A mower's battery case is screwed up against the flat underside of the housing, and its electrical plug sits inside the joint. This part keeps water out of that joint. Datum: the centre of the case's rim.
- Case rim: flat, 212 × 88 mm
- Mouth in the rim: 201 × 60 mm, open to the cells
- Four round collars on the rim at (±68, ±38.5), 7 mm across and 1.4 mm high, meet the housing and set the gap; the screws pass through them
- Water jets from any side; summer heat and frost
- The case comes off for battery changes, and the seal must stay with it
- Yearly need: 3,000

The collars fix the gap at 1.4 mm, whatever the screws' torque. Foam 2 mm thick is then squeezed by 0.6 mm, or 30%: enough to follow small waves in two moulded faces, with little force on four plastic threads. The foam must be closed-cell EPDM: at 30%, open cells would let a jet through and hold water that freezes.

The ring has to pass between the mouth and the screws, so that water creeping up a screw stays outside the seal. Its outside is 210 × 69 mm, which leaves 0.5 mm to the collars. The opening is 194 × 53 mm, so the band is 8 mm wide all round. Of that, 4.5 mm lies on the rim and seals; the inner 3.5 mm overhangs the mouth and does no sealing.

I cut it in one piece with a steel-rule die, which is cheap to make and leaves no joint to leak. The foam is self-adhesive on the case's side, so it comes away with the battery. The corners have 5 mm radii.

The part in build123d (millimetres):

```python
"""Battery gasket. It seals the case's rim against the housing's flat underside, all round the plug."""

from collections import namedtuple
from build123d import *

Via = namedtuple("Via", "x y")  # a point of an outline through which that side bows as an arc
CUT = Mode.SUBTRACT
GASKET_T = 2
BATTERY = (206, 65)


def outline(*points):
    """A closed face through corners (x, y) or (x, y, radius)."""
    if sum(a[0] * b[1] - a[1] * b[0] for a, b in zip(points, points[1:] + points[:1])) < 0:
        points = points[::-1]
    corners = [(k, p) for k, p in enumerate(points) if not isinstance(p, Via)]
    with BuildSketch() as sketch:
        with BuildLine():
            for (k, start), (_, end) in zip(corners, corners[1:] + corners[:1]):
                between = points[(k + 1) % len(points)]
                if isinstance(between, Via):
                    ThreePointArc(start[:2], tuple(between), end[:2])
                else:
                    Line(start[:2], end[:2])
        make_face()
        for _, corner in corners:
            if len(corner) == 3 and corner[2] > 0:
                fillet(sketch.vertices().sort_by_distance((*corner[:2], 0))[0], corner[2])
    return sketch.face()


def panel(x0, x1, y0, y1, radius=0):
    return outline((x0, y0, radius), (x1, y0, radius), (x1, y1, radius), (x0, y1, radius))


def oblong(width, length, radius=0, at=(0, 0)):
    return panel(at[0] - width / 2, at[0] + width / 2, at[1] - length / 2, at[1] + length / 2, radius)


with BuildPart() as gasket:
    extrude(oblong(BATTERY[0] + 4, BATTERY[1] + 4, 5), GASKET_T)
    extrude(oblong(BATTERY[0] - 12, BATTERY[1] - 12, 5), GASKET_T, mode=CUT)

result = gasket.part
```
